An upright linear axis hangs on the carriage of a level one. This part joins them and decides how square they stand. Datum: the upright axis's centre line (x) and the level screw's height (z).

- Level carriage, behind: two wings spanning x −45 to 73. M6 threads at x −16 and 44, z ±63; 5 mm dowels at (14, ±63), standing out 5 mm.
- Upright base, in front: flat, 104 mm wide, from z −234 to 231, floor only 6 mm thick. M5 screws come from inside it at x ±38.5, z 147, −3 and −153. It has holes for 5 mm dowels at x 30, z 72 and −78.
- Behind, near the top: a cable-chain bracket with M5 screws at x −3 and 19, z 205; an M5 earth screw and an M3 cable clip.
- About 30 N m tips the upright axis forwards.
- Moving mass should stay low.
- 500 a year, indoors.

Squareness comes from the dowel holes, so outline and every hole are cut in one set-up from 6061 plate, and the plate is then faced parallel. The carriage's dowels meet a reamed hole and a slot. The base's two dowels are pressed into this plate.

The upright base has a thin floor and is far taller than the carriage. I back it over 410 mm, from z −183.5 to 226.5, which takes in all six of its screws and the chain bracket. The plate's upright is 108 mm wide. On the right an ear widens it to 127 mm over the middle 142 mm, so that it bears on the carriage's wings out to their end at x 73. On the left the wings stop at x −45, so an ear there would bear on nothing and add 87 g to the moving mass; that edge runs straight at x −54.

At 12 mm there is room to sink the M6 heads 6.5 mm below the base's seat and keep 5.5 mm under them. The tipping load is small for those screws: 30 N m over 126 mm is 240 N, shared by two. All M5 threads go right through.

CAD program (build123d, mm):

```python
"""Adapter plate, drawn lying on its back: x is the brief's x, y is the brief's z, and the face toward the upright base lies on z = 0, with the thickness below it."""

import math
from collections import namedtuple
from build123d import *

AXIS_H = 31  # screw above the base's underside
FLOOR_H = 6
DECK_H = 42
EDGE = 0.5
SHOULDER_X = 79  # the screw's shoulder and the inner face of its housing
HOUSING_L = 23
FOOT_SCREW_Y, FOOT_SCREW_X, FOOT_DOWEL_X = 14.5, 15, 5
BOLT_CIRCLE = 38  # retainer, and ball nut to DIN 69051 form B
END_DOWEL_Y = 5
END_BLOCK_L = 16
CAP_T = 8
RAIL_PITCH = 60
DOWEL_D, DOWEL_L, DOWEL_GRIP = 5, 10, 0.02  # each dowel is pressed into one piece and slips into the other
DOWEL_PRESS_D = DOWEL_D - DOWEL_GRIP
DOWEL_SLOT_PLAY, DOWEL_FLOAT = 0.02, 0.3  # a dowel's slot: its play across, and its room each way along
HOUSING_X = SHOULDER_X - HOUSING_L
RISER_H = 7.5
HOME_OFFSET = 28
CLIP_H = 9
CLIP_NECK = 4.6
FLAG_SCREW_H = 52.5
VANE_L = 14
Guide = namedtuple("Guide", "rail_w rail_h waist screw hole head sink h gap w length steel bx by nipple")
GUIDE_15 = Guide(15, 12.5, 11, 4, 4.5, 7.5, 5.3, 24, 4.5, 34, 56.8, 39.8, 26, 26, 4)  # low block
GUIDE_20 = Guide(20, 17.5, 14.6, 5, 6, 9.5, 8.5, 30, 4.6, 44, 92.2, 65.2, 50, 32, 6)  # long block


class X:
    """The level module: two 15 mm rails with the screw between them."""

    name, index, stroke = "X", 0, (-45, 335)
    half, wall_in, wall_top, shoulder_h, height = 70, 61, 66, 35, 65
    start, end, screw_y, slot_h, slot_deep, grooves = 18, 556, 0, 18, 6.5, (5, 27, 32)
    chamber = (36, 51, 3, 9)  # hollow under each rail
    guide, rails_y, rail_x, rail_l, blocks_x = GUIDE_15, (-42.5, 42.5), 279, 520, (-29, 29)
    cover_half, crown_half, cover_start, cover_screw_x, cover_screw_y = 56.5, 34, 2, 11.5, 25  # the motor's flange lies outside the cover
    carriage_x, carriage_l, wing_half, wing_h, wing_screw_x, wing_screw_y, wing_thread, block_grip = 134, 118, 68, 71, 30, 63, 6, 7
    bevel_h, cap_land, cap_heel = 43, 2.5, 2
    cap_screws = ((-65, 30), (65, 30), (-31, 6))
    seat_thread, seat_sink, seat_screws = 5, 7, ((-57, 6.5), (-40, 13.5), (40, 13.5), (57, 6.5))
    seat_dowel_d, seat_dowels, nut_recess = DOWEL_D, ((-29, 12), (29, 12)), 14
    mount_y, mount_pitch, mount_rows, mount_dowel_pitch = 29, 100, 5, 300
    vane_x, flag_pitch, clips_x = -40, 16, (160, 340)


class Z:
    """The upright module: its screw lies off the middle, beside one 20 mm rail."""

    name, index, stroke = "Z", 1, (-252, 48)
    half, wall_in, wall_top, shoulder_h, height = 52, 45, 49.5, 37, 63
    start, end, screw_y, slot_h, slot_deep, grooves = 10, 475, 21.5, 21, 5, (5, 12.5)
    guide, rails_y, rail_x, rail_l, blocks_x = GUIDE_20, (-22.5,), 248, 420, (0,)
    cover_half, crown_half, cover_start, cover_screw_x, cover_screw_y = 41.5, 21, 10, 10.5, 15.5
    carriage_x, carriage_l, wing_half, wing_h, wing_screw_x, wing_screw_y, wing_thread, block_grip = 148, 92, 53, 66, 38, 48.5, 5, 5
    bevel_h, cap_land, cap_heel = 37, 1.5, 5
    cap_screws = ((-48, 33), (48, 33), (-48, 10), (48, 10))
    seat_thread, seat_sink, seat_screws = 3, 3.5, ((-48, 6), (-48, 33), (-15, 6), (48, 16))
    seat_dowel_d, seat_dowels, nut_recess = 3, ((-30, 6), (48.5, 22)), 12
    plate_h, boss_l, boss_foot = 61, 20, 9
    mount_y, mount_x, mount_pitch, mount_dowel_y = 38.5, 244, 150, 30
    vane_x, flag_pitch, scallop_offset = 35, 52, 1.5
    scallop_deep = 11  # the scallops end above the flag's tapped holes
    clips_x = (200, 320)


ADAPTER_T, ADAPTER_HALF, ADAPTER_UP, ADAPTER_DOWN, EAR_X, EAR_Z, EAR_R = 12, 54, 226.5, 183.5, 73, 71, 4.5
Z_TOP = Z.end + CAP_T
X_LEFT, X_BACK, X_MID = -120, ADAPTER_T + X.wing_h, 242
X_TOP = X_MID + X.half
X.place = Location(Plane((X_LEFT, X_BACK, X_MID), (1, 0, 0), (0, -1, 0)))
Z.place = Location(Plane((0, 0, Z_TOP), (0, 0, -1), (0, -1, 0)))
X.near_sensor_x = X.carriage_x + X.vane_x - VANE_L / 2 + X.stroke[0]
X.sensors = ((X.near_sensor_x, 0), (X.near_sensor_x + HOME_OFFSET, 0), (X.carriage_x + X.vane_x + VANE_L / 2 + X.stroke[1], 0))
Z.near_sensor_x = Z.carriage_x + Z.vane_x - VANE_L / 2 - Z.stroke[1]
Z.sensors = ((Z.near_sensor_x, RISER_H), (Z.near_sensor_x + HOME_OFFSET, RISER_H), (Z.carriage_x - Z.vane_x + VANE_L / 2 - Z.stroke[0], 0))
CHAIN_H = 20
CHAIN_R = 45
MOVING_SCREWS_X = (16, 30)
MOVING_SCREW_Y = 7
SHEET_T = 2
CHAIN_Y = 66.5
MOVING_PIN_X = 35
CHAIN_LOW = X_TOP + CHAIN_H / 2
CHAIN_HIGH = CHAIN_LOW + 2 * CHAIN_R
MOTOR_CABLE_D, SIGNAL_D, BRAKE_D = 4.8, 4.8, 2.8  # chain cables for 7.5 diameters of bend; they run at 9.4, and the links' stops leave them 7.6
POWER_D = MOTOR_CABLE_D + BRAKE_D  # the brake's lead runs along the motor's cable
BUNDLE_D = 6.7
BRACKET_X = 8
BRACKET_SCREW_X = 11
BRACKET_SCREW_RISE = 23
BRACKET_TOP = CHAIN_HIGH + CHAIN_H / 2 + SHEET_T
POWER_RISER_X = -47
ENCODER_RISER_X = -30
MAST_CLIPS = ((POWER_D, POWER_RISER_X, 56), (SIGNAL_D, ENCODER_RISER_X, 66), (SIGNAL_D, ENCODER_RISER_X, 120))  # cable's diameter, x and height
ADAPTER_CLIP, ADAPTER_EARTH = (BUNDLE_D, (POWER_RISER_X + ENCODER_RISER_X) / 2, 153), (0, 130)
TRAY_SCREWS_X = (-87, -42)
PITCH = {3: 0.5, 4: 0.7, 5: 0.8, 6: 1}
CLEARANCE = {3: 3.4, 4: 4.5, 5: 5.5, 6: 6.6}
COUNTERBORE = {3: 6, 4: 8, 5: 10, 6: 11}
THREAD_L, END_THREAD_L, CAP_THREAD_L, NUT_THREAD_L = {3: 6, 4: 7.5, 5: 8.2, 6: 11.5}, 11, 9, 12  # of blind holes
SUNK_HEAD = 2.24
RUNOUT = 2
UP, DOWN, AHEAD, BEHIND, LEFT, RIGHT = (0, 0, 1), (0, 0, -1), (1, 0, 0), (-1, 0, 0), (0, -1, 0), (0, 1, 0)
UNDER = (Align.CENTER, Align.CENTER, Align.MAX)
BOTH = (-1, 1)
Holes = namedtuple("Holes", "kind d spots out depth through sink along", defaults=(False, 0, None))


def outline(corners):
    """A face through corners (u, v) or (u, v, radius)."""
    with BuildSketch(mode=Mode.PRIVATE) as sketch:
        with BuildLine():
            Polyline(*[c[:2] for c in corners], close=True)
        make_face()
        for u, v, radius in (c for c in corners if len(c) == 3):
            fillet(sketch.vertices().sort_by_distance((u, v, 0))[0], radius)
    return sketch.face() if sketch.face().normal_at().Z > 0 else -sketch.face()


def facing(point, out):
    return Location(Plane(origin=point, z_dir=out))


def diagonals(x, circle, y=0, z=0):
    """Four spots on a bolt circle about an axis along x."""
    reach = circle / 2 * math.cos(math.radians(45))
    return [(x, y + a * reach, z + b * reach) for a in BOTH for b in BOTH]


def hole_and_slot(name, d, spots, out, depth, through=False):
    """For a pair of dowels: the reamed hole places the piece, and the slot, which points at the hole, keeps it from turning."""
    hole, slot = spots
    return {
        name: Holes("reamed", d, [hole], out, depth, through),
        f"second {name}": Holes("slotted", d, [slot], out, depth, through, along=Vector(slot) - Vector(hole)),
    }


def drill(groups):
    for g in groups.values():
        if g.kind == "slotted":
            with BuildSketch(*[Plane(spot, g.along, g.out) for spot in g.spots]) as slots:
                SlotCenterToCenter(2 * DOWEL_FLOAT, g.d + DOWEL_SLOT_PLAY)
            extrude(slots.sketch, amount=-g.depth, mode=Mode.SUBTRACT)
            continue
        with Locations(*[facing(spot, g.out) for spot in g.spots]):
            Cylinder((g.d if g.kind in ("tapped", "reamed", "drilled") else CLEARANCE[g.d]) / 2, g.depth, align=UNDER, mode=Mode.SUBTRACT)
            if g.kind == "tapped" and not g.through:
                Cylinder((g.d - PITCH[g.d]) / 2, g.depth + RUNOUT * PITCH[g.d], align=UNDER, mode=Mode.SUBTRACT)
            if g.kind == "counterbored":
                Cylinder(COUNTERBORE[g.d] / 2, g.sink, align=UNDER, mode=Mode.SUBTRACT)
            if g.kind == "countersunk":
                Cone(g.d / 2, SUNK_HEAD * g.d / 2, (SUNK_HEAD - 1) * g.d / 2, align=UNDER, mode=Mode.SUBTRACT)


def rail_seat_h(m):
    return DECK_H - m.guide.h


def rail_holes_x(m):
    count = int((m.rail_l - m.guide.rail_w) // RAIL_PITCH) + 1
    return [(k - (count - 1) / 2) * RAIL_PITCH for k in range(count)]


def foot_spots(x, y, z, half=FOOT_SCREW_Y):
    return [(x, y + side * half, z) for side in BOTH]


def base_holes(m):
    seat = rail_seat_h(m)
    holes = {
        "rail": Holes("tapped", m.guide.screw, [(m.rail_x + x, y, seat) for y in m.rails_y for x in rail_holes_x(m)], UP, seat - (X.chamber[3] if m is X else 0), True),
        "foot": Holes("countersunk", 6, foot_spots(HOUSING_X + FOOT_SCREW_X, m.screw_y, 0), DOWN, FLOOR_H, True),
        "end block": Holes("counterbored", 5, foot_spots(m.end - END_BLOCK_L / 2, m.screw_y, 0), DOWN, FLOOR_H, True, FLOOR_H / 2),
        "housing dowel": Holes("reamed", DOWEL_PRESS_D, foot_spots(HOUSING_X + FOOT_DOWEL_X, m.screw_y, FLOOR_H)
                               + foot_spots(m.end - END_BLOCK_L / 2, m.screw_y, FLOOR_H, END_DOWEL_Y), UP, FLOOR_H, True),
        "seat dowel": Holes("reamed", m.seat_dowel_d - DOWEL_GRIP, [(m.start, y, z) for y, z in m.seat_dowels], BEHIND, DOWEL_L / 2 + 1),
        "seat": Holes("tapped", m.seat_thread, [(m.start, y, z) for y, z in m.seat_screws], BEHIND, END_THREAD_L),
        "cap": Holes("tapped", 3, [(m.end, y, z) for y, z in m.cap_screws], AHEAD, CAP_THREAD_L),
        "clip": Holes("tapped", 3, [(x, -m.half, CLIP_H) for x in m.clips_x], LEFT, THREAD_L[3]),
    }
    if m is X:
        middle = (m.start + m.end) / 2
        rows = [middle + (k - (m.mount_rows - 1) / 2) * m.mount_pitch for k in range(m.mount_rows)]
        holes["mount"] = Holes("counterbored", 6, [(x, side * m.mount_y, seat) for side in BOTH for x in rows], UP, seat, True, 7)
        holes["mount dowel"] = Holes("reamed", 6, [(middle + side * m.mount_dowel_pitch / 2, 0, FLOOR_H) for side in BOTH], UP, FLOOR_H, True)
        holes["tray"] = Holes("tapped", 3, [(x - X_LEFT, m.half, CLIP_H) for x in TRAY_SCREWS_X], RIGHT, THREAD_L[3])
    else:
        rows = [m.mount_x + k * m.mount_pitch for k in (-1, 0, 1)]
        holes["ledge mount"] = Holes("countersunk", 5, [(x, -m.mount_y, seat) for x in rows], UP, seat, True)
        holes["floor mount"] = Holes("countersunk", 5, [(x, m.mount_y, FLOOR_H) for x in rows], UP, FLOOR_H, True)
        holes.update(hole_and_slot("mount dowel", DOWEL_D, [(m.mount_x + side * m.mount_pitch / 2, m.mount_dowel_y, 0) for side in BOTH], DOWN, FLOOR_H, True))
    return holes


def nut_face_x(m):
    return m.carriage_l / 2 - m.nut_recess


def carriage_holes(m):
    g, tall = m.guide, m.wing_h - DECK_H
    block_spots = [(x + a * g.bx / 2, y + b * g.by / 2, m.wing_h) for y in m.rails_y for b in BOTH for x in m.blocks_x for a in BOTH]
    flag_x = [(m.vane_x if m is X else 0) + side * m.flag_pitch / 2 for side in BOTH]
    holes = {
        "block": Holes("counterbored", g.screw, block_spots, UP, tall, True, tall - m.block_grip),
        "wing": Holes("tapped", m.wing_thread, [(a * m.wing_screw_x, b * m.wing_screw_y, m.wing_h) for b in BOTH for a in BOTH], UP, 2 * m.wing_thread),
        "wing dowel": Holes("reamed", DOWEL_PRESS_D if m is X else DOWEL_D, [(0, side * m.wing_screw_y, m.wing_h) for side in BOTH], UP, tall, True),
        "nut": Holes("tapped", 5, diagonals(nut_face_x(m), BOLT_CIRCLE, m.screw_y, AXIS_H), AHEAD, NUT_THREAD_L),
        "flag": Holes("tapped", 3, [(x, -m.wing_half, FLAG_SCREW_H) for x in flag_x], LEFT, THREAD_L[3]),
    }
    if m is Z:
        holes["spare flag"] = Holes("tapped", 3, [(x, m.wing_half, FLAG_SCREW_H) for x in flag_x], RIGHT, THREAD_L[3])
    return holes


def adapter_outline():
    """One ear, on the right: on the left the carriage's wings end within the plate's width."""
    return outline([(ADAPTER_HALF, -ADAPTER_DOWN, 2), (ADAPTER_HALF, -EAR_Z, EAR_R), (EAR_X, -EAR_Z, 2),
                    (EAR_X, EAR_Z, 2), (ADAPTER_HALF, EAR_Z, EAR_R), (ADAPTER_HALF, ADAPTER_UP, 2),
                    (-ADAPTER_HALF, ADAPTER_UP, 2), (-ADAPTER_HALF, -ADAPTER_DOWN, 2)])


def adapter_holes():
    z_base, x_carriage = base_holes(Z), carriage_holes(X)
    under_z = lambda *names: [(y, Z_TOP - X_MID - x, 0) for name in names for x, y, _ in z_base[name].spots]
    over_x = lambda name, z: [(X_LEFT + X.carriage_x + x, y, z) for x, y, _ in x_carriage[name].spots]
    bracket = [(x, BRACKET_TOP + z - X_MID, 0) for x, _, z in bracket_holes()["adapter"].spots]
    bundle, clip_x, clip_z = ADAPTER_CLIP
    return {
        "wing": Holes("counterbored", 6, over_x("wing", 0), UP, ADAPTER_T, True, 6.5),
        **hole_and_slot("wing dowel", DOWEL_D, over_x("wing dowel", 0), UP, ADAPTER_T, True),
        "base dowel": Holes("reamed", DOWEL_PRESS_D, under_z("mount dowel", "second mount dowel"), UP, ADAPTER_T, True),
        "base, bracket and earth": Holes("tapped", 5, [*under_z("ledge mount", "floor mount"), *bracket, (*ADAPTER_EARTH, 0)], UP, ADAPTER_T, True),
        "clip": Holes("tapped", 3, [(clip_x + clip_reach(bundle), clip_z, 0)], UP, ADAPTER_T, True),
    }


def clip_reach(d):
    """From a clip's screw to the middle of its cable."""
    return d / 2 + CLIP_NECK


def bracket_holes():
    return {
        "adapter": Holes("plain", 5, [(BRACKET_X + side * BRACKET_SCREW_X, SHEET_T, BRACKET_SCREW_RISE) for side in BOTH], RIGHT, SHEET_T, True),
        "chain": Holes("plain", 3, [(MOVING_PIN_X - x, CHAIN_Y - ADAPTER_T + side * MOVING_SCREW_Y, 0) for side in BOTH for x in MOVING_SCREWS_X], UP, SHEET_T, True),
        "clip": Holes("tapped", 3, [(x + clip_reach(d), SHEET_T, z) for d, x, z in MAST_CLIPS], RIGHT, SHEET_T, True),
    }


with BuildPart() as part:
    with BuildSketch():
        add(adapter_outline())
    extrude(amount=-ADAPTER_T)
    chamfer(part.faces().filter_by(Axis.Z).edges(), EDGE)
    drill(adapter_holes())

result = part.part
```
